When a pump empties a drone's spray tank, air has to get in, but nothing may slosh out while it banks. I'd like one small part in the middle of the filler cap to do this without springs.

Datum: the cap's inner ceiling, z up. The wall is 3.5 mm thick there, with an 8 mm hole in the centre and four 2.5 mm air holes on a 10 mm radius. A raised ring at 13 mm radius stands down to z = -0.9 as a valve seat. On top of the cap lies a tether's eye, 1.5 mm thick with an 8.6 mm hole; your part should keep it on and let it turn. Diluted pesticide wets it all day. It's fitted by hand, from below. 3,000 a year.

An umbrella valve does this in one piece of rubber. Its skirt covers the air holes; suction in the tank pulls it open, and sloshing liquid presses it tighter.

The skirt is 29 mm across, so it reaches past the seat at 13 mm radius. It is 0.9 mm thick at the rim, to bend easily, and thickens toward the stem. A shoulder holds it 0.6 mm below the ceiling. As the seat stands at 0.9 mm, the skirt is bent by 0.3 mm and stays shut at rest.

The stem is 8.3 mm in an 8 mm hole, so it seals there. It runs on through the tether's eye with 0.1 mm to spare and ends in a barb 10.7 mm across, which keeps both eye and valve in place. The barb's tapered end is pushed through from below.

The rubber is FKM, which bears the oils and solvents that many pesticides still hold when diluted. EPDM would swell in them, and its skirt could warp off the seat. It is compression moulded. Round stem and barb the mould is split along the axis, which frees the barb; an undivided ring forms the skirt's upper face where it meets the seat, so that no flash line crosses there and lets liquid seep out.

CAD program (build123d, mm):

```python
"""Vent. An umbrella valve under the cap's air holes: it is shut at rest, liquid presses it tighter, and the pump's suction opens it.
Its barb holds the tether's eye. Origin on the cap's axis; the cap's inner ceiling, the brief's datum, lies at z = 407.5."""

from build123d import *

SQUEEZE = 0.3
NECK_TOP = 404
CAP_WALL = 2.5
SEAL = 2
CAP_SEAT = NECK_TOP + SEAL - SQUEEZE
CAP_CEILING = CAP_SEAT + 1.8
CAP_TOP = CAP_CEILING + CAP_WALL
CAP_CROWN = CAP_TOP + 1
VENT_D = 8
VENT_SKIRT = 29
VENT_SKIRT_T = 0.9
VENT_GAP = 0.6
TETHER_T = 1.5


def turned(profile, axis=Axis.Z, plane=Plane.XZ):
    """A solid of revolution from a closed profile of (radius, height), or (length, radius) about X."""
    return Solid.revolve(Face(Wire.make_polygon([plane.from_local_coords(p) for p in profile])), 360, axis)


r, skirt, eye = VENT_D / 2 + 0.15, CAP_CEILING - VENT_GAP, CAP_CROWN + TETHER_T + 0.1
with BuildPart() as vent:
    add(turned([(0, skirt - 1.8), (r + 1, skirt - 1.8), (r + 3, skirt - 1.2), (VENT_SKIRT / 2, skirt - VENT_SKIRT_T), (VENT_SKIRT / 2, skirt),
                (r + 1.5, skirt), (r + 1.5, CAP_CEILING), (r, CAP_CEILING), (r, eye), (r + 1.2, eye), (r + 1.2, eye + 0.6), (r - 1, eye + 3),
                (0, eye + 3)]))

result = vent.part
```
